Two gas springs ease a folding mast, each pushing on a 6 mm steel lever bolted to the inner side of a mast pipe. The lever hangs down past the pipe's end, beside a fixed post whose inner face is in the same plane as the pipe's. It would scrape the post each time the mast folds. Something must hold it off.

- Three M6 bolts clamp lever and pipe together, 10, 37 and 78 mm above the pipe's lower end.
- The post's top is 6 mm below that end, and this part may not reach down to it.
- The lever narrows to 18 mm at its upper end, centred on the bolts.
- Each spring pushes with 1,000 N, so the joint must not settle or work loose.
- Space inward is tight: keep the lever within 3 mm of the pipe.
- Damp air.
- Two per mast, 60 a year.

A flat spacer under all three bolts does the job. Loose washers would do it too, but they'd leave the lever bridging between small pads and make three pieces to hold while bolting.

I take 1.5 mm sheet. It gives the lever 1.5 mm of air beside the post and uses half the space allowed.

The strip is 18 mm wide, like the lever's upper end, and 88 mm long. It starts level with the pipe's lower end, so it never reaches the post, and ends 10 mm above the top bolt. The three 6.6 mm holes are plain clearance for M6.

Stainless 304 doesn't creep under the bolts as a plastic spacer would, and it needs no coating that could wear away and loosen the joint. It is laser-cut and tumbled, with 3 mm corners.

The model, in build123d:

```python
"""Lever shim. Keeps the lever off the post.

Y runs up the pipe, whose lower end is at y = 360; the bolts lie on x = 368, and z is the thickness.
"""

from build123d import *

UP = (0, 0, 1)
CLEAR = {2: 2.4, 2.5: 2.9, 3: 3.4, 4: 4.5, 5: 5.5, 6: 6.6, 8: 9}  # ISO 273 medium clearance holes
MAST_Y = 368
MAST_Z = (360, 1235)
BEAM_BOLTS = (370, 397)
SHIM_T = 1.5
LEVER_BOLT_Z = 438


def at(point, z=UP, x=None):
    return Location(Plane(point, x_dir=x, z_dir=z))


def about(size, middle=0):
    return middle - size / 2, middle + size / 2


def block(xs, ys, zs, r=0, plane=Plane.XY, mode=Mode.ADD):
    """A box between limits on a plane, its upright edges rounded by r."""
    with BuildSketch(plane.offset(zs[0])) as outline:
        with Locations((sum(xs) / 2, sum(ys) / 2)):
            Rectangle(abs(xs[1] - xs[0]), abs(ys[1] - ys[0]))
        if r:
            fillet(outline.vertices(), r)
    extrude(outline.sketch, zs[1] - zs[0], dir=plane.z_dir, mode=mode)


def bosses(d, spots, way, length, mode=Mode.ADD):
    with Locations(*[at(spot, way) for spot in spots]):
        Cylinder(d / 2, length, align=(Align.CENTER, Align.CENTER, Align.MIN), mode=mode)


def holes(d, spots, way, depth):
    bosses(d, spots, way, depth, Mode.SUBTRACT)


with BuildPart() as part:
    block(about(18, MAST_Y), (MAST_Z[0], LEVER_BOLT_Z + 10), (0, SHIM_T), 3)
    holes(CLEAR[6], [(MAST_Y, bolt, 0) for bolt in (*BEAM_BOLTS, LEVER_BOLT_Z)], UP, SHIM_T)

result = part.part
```
